- Joins a gripper to a robot arm and houses the rear of its servo.
- Datum: the arm flange's face; angles from its pin; mm.
- Flange, ISO 9409-1-50-4-M6: M6 on a 50 circle at 45°, 31.5 recess 6.2 deep, 6 pin on the same circle.
- Gripper body at z 52: 72 rim, 61 spigot, six M2.5 on a 66.5 circle from 30°. Its screws enter 4.
- Servo: 32 across, reaching back to z 20, with its lead looped round it at 22 radius.
- The lead and its plug enter at 180°, z 26, through a bush for a 13 hole.
- On the 72 outside: camera bracket, M3 at ±36°, z 14 and 40; sensor, M3 at 90°, z 18 and 42.
- Up to 20 Nm in bending or twist. 200 a year.

The neighbours are round and the servo needs a hollow, so this is a cup turned from 6061-T6 bar, then drilled, tapped and painted.

The 61 mm bore takes the gripper's spigot and also lets the four M6 heads in: they reach 60 mm across. An 8 mm floor carries those screws and leaves 12 mm behind the servo for its plug and lead. A 5 mm spigot centres the cup in the arm's recess without touching bottom, so the faces meet.

The wall is 5.5 mm thick, enough for M3 threads from outside, and it leaves 1.5 mm either side of the rim's M2.5 holes. At 20 Nm of bending the most loaded rim screw pulls 4 × 20 / (6 × 0.0665) = 200 N.

One rim hole lies directly over a sensor screw. Its thread is therefore only 5 mm deep, and its drilled end stops 2 mm short of the sensor's hole.

The part in FreeCAD (millimetres):

```python
"""Tool adapter."""

import FreeCAD as App
import Part
from FreeCAD import Vector

PITCH = {2: 0.4, 2.5: 0.45, 3: 0.5, 4: 0.7, 5: 0.8, 6: 1, 8: 1.25}
CORE = {2: 1.6, 2.5: 2.05, 3: 2.5, 4: 3.3, 5: 4.2, 6: 5, 8: 6.8}
CLEAR = {2: 2.4, 2.5: 2.9, 3: 3.4, 4: 4.5, 5: 5.5, 6: 6.6, 8: 9}
LEAD = 0.3
PLAY = 0.05
ISO_RECESS = 31.5
ISO_PCD = 50
ISO_PIN = 6
ADAPTER_D, ADAPTER_BORE, ADAPTER_L, ADAPTER_FLOOR, ADAPTER_PCD = 72, 61, 52, 8, 66.5
ADAPTER_THREAD = 5  # of the holes in its rim, which stop short of the vacuum sensor's screw


def spin(section):
    """Revolves corners (radius, z) about the z axis."""
    points = [Vector(r, 0, z) for r, z in section]
    face = Part.Face(Part.makePolygon(points + points[:1]))
    return face.revolve(Vector(0, 0, 0), Vector(0, 0, 1), 360)


def turned(angle):
    return App.Placement(Vector(0, 0, 0), App.Rotation(Vector(0, 0, 1), angle))


def circle_of(pcd, count, z=0, start=0):
    """Places on a bolt circle; each one's z points out of the work."""
    at = App.Placement(Vector(pcd / 2, 0, z), App.Rotation())
    return [turned(start + k * 360 / count) * at for k in range(count)]


def round_about(d, z, angles):
    """Places on a cylinder, looking outward."""
    at = App.Placement(Vector(d / 2, 0, z), App.Rotation(Vector(0, 1, 0), 90))
    return [turned(a) * at for a in angles]


def bore(shape, places, d, depth):
    drill = Part.makeCylinder(d / 2, depth, Vector(0, 0, -depth))
    return shape.cut([drill.transformed(p.toMatrix()) for p in places])


def tap(shape, places, m, depth):
    """Blind tapped holes: the drill goes three pitches further than the thread."""
    shape = bore(shape, places, m, depth)
    return bore(shape, places, CORE[m], depth + 3 * PITCH[m])


ADAPTER_SCREWS = dict(pcd=ADAPTER_PCD, count=6, start=30)
MOUNT_SCREWS = [p for z in (14, 40) for p in round_about(ADAPTER_D, z, (-36, 36))]
SENSOR_SCREWS = [p for z in (18, 42) for p in round_about(ADAPTER_D, z, [90])]
SERVO_WAY, SERVO_WAY_D = round_about(ADAPTER_D, 26, [180])[0], 13  # passes the servo's lead with its plug


def adapter_section():
    spigot = ISO_RECESS / 2 - PLAY / 2
    outer, inner = ADAPTER_D / 2, ADAPTER_BORE / 2
    return [
        (10, -5),
        (spigot - LEAD, -5),
        (spigot, -5 + LEAD),
        (spigot, 0),
        (outer - LEAD, 0),
        (outer, LEAD),
        (outer, ADAPTER_L - LEAD),
        (outer - LEAD, ADAPTER_L),
        (inner + LEAD, ADAPTER_L),
        (inner, ADAPTER_L - LEAD),
        (inner, ADAPTER_FLOOR),
        (10, ADAPTER_FLOOR),
    ]


part = spin(adapter_section())
part = bore(part, circle_of(ISO_PCD, 4, ADAPTER_FLOOR, 45), CLEAR[6], ADAPTER_FLOOR)
part = bore(part, circle_of(ISO_PCD, 1, ADAPTER_FLOOR), ISO_PIN, ADAPTER_FLOOR)
part = tap(part, circle_of(z=ADAPTER_L, **ADAPTER_SCREWS), 2.5, ADAPTER_THREAD)
part = bore(part, MOUNT_SCREWS, 3, 7)
part = bore(part, SENSOR_SCREWS, 3, 7)
part = bore(part, [SERVO_WAY], SERVO_WAY_D, 7)

result = part.removeSplitter()
Part.show(result)
```
